- A frame round two push buttons on the back of a hand-guided robot tool.
- The handle's face is 38 mm wide with 1.5 mm chamfers, so 35 mm is flat.
- Datum: the midpoint between the buttons, which stand 12 mm to each side along the handle.
- Each button has a collar 18 mm across and 2 mm high, seated directly on the handle.
- The handle has four M3 threads, at 29 mm along and 10 mm across from the datum.
- The buttons go in first, and the plate must come off without disturbing them.
- Thumbs and gloves rub on it. No other load.
- 150 a year. The tool is black.

Since the buttons seat on the handle itself, the plate only has to lie round them. It is a flat blank, laser-cut from 1.5 mm aluminium 5052, tumbled to take the edge off for the hand, and powder coated.

At 1.5 mm it is thinner than the 2 mm collars, so these stand slightly proud and the plate never holds a button down. The 19 mm holes clear each collar by 0.5 mm all round, so the plate lifts off over them. That leaves a 5 mm bridge between the holes.

The outline is 70 by 32 mm with 4 mm corners. It stays on the 35 mm flat, and each 3.4 mm screw hole has its centre 6 mm from both edges.

The part in CadQuery (millimetres):

```python
"""Button plate."""

import cadquery as cq

CLEAR = {2: 2.4, 2.5: 2.9, 3: 3.4, 4: 4.5, 5: 5.5, 6: 6.6, 8: 9, 10: 11, 12: 13, 14: 16}

# Distances along the back of the handle
HANDLE_BUTTONS = (38, 62)
BUTTON_PLATE, BUTTON_PLATE_AT = (70, 32, 1.5), 50
BUTTON_PLATE_SCREWS = (58, 20)

length, width, thickness = BUTTON_PLATE
plate = (
    cq.Workplane("XY")
    .box(length, width, thickness, centered=(True, True, False))
    .edges("|Z")
    .fillet(4)
    .faces(">Z")
    .workplane(origin=(0, 0, 0))
    .pushPoints([(at - BUTTON_PLATE_AT, 0) for at in HANDLE_BUTTONS])
    .hole(19)
    .faces(">Z")
    .workplane(origin=(0, 0, 0))
    .rect(*BUTTON_PLATE_SCREWS, forConstruction=True)
    .vertices()
    .hole(CLEAR[3])
)

result = plate
```
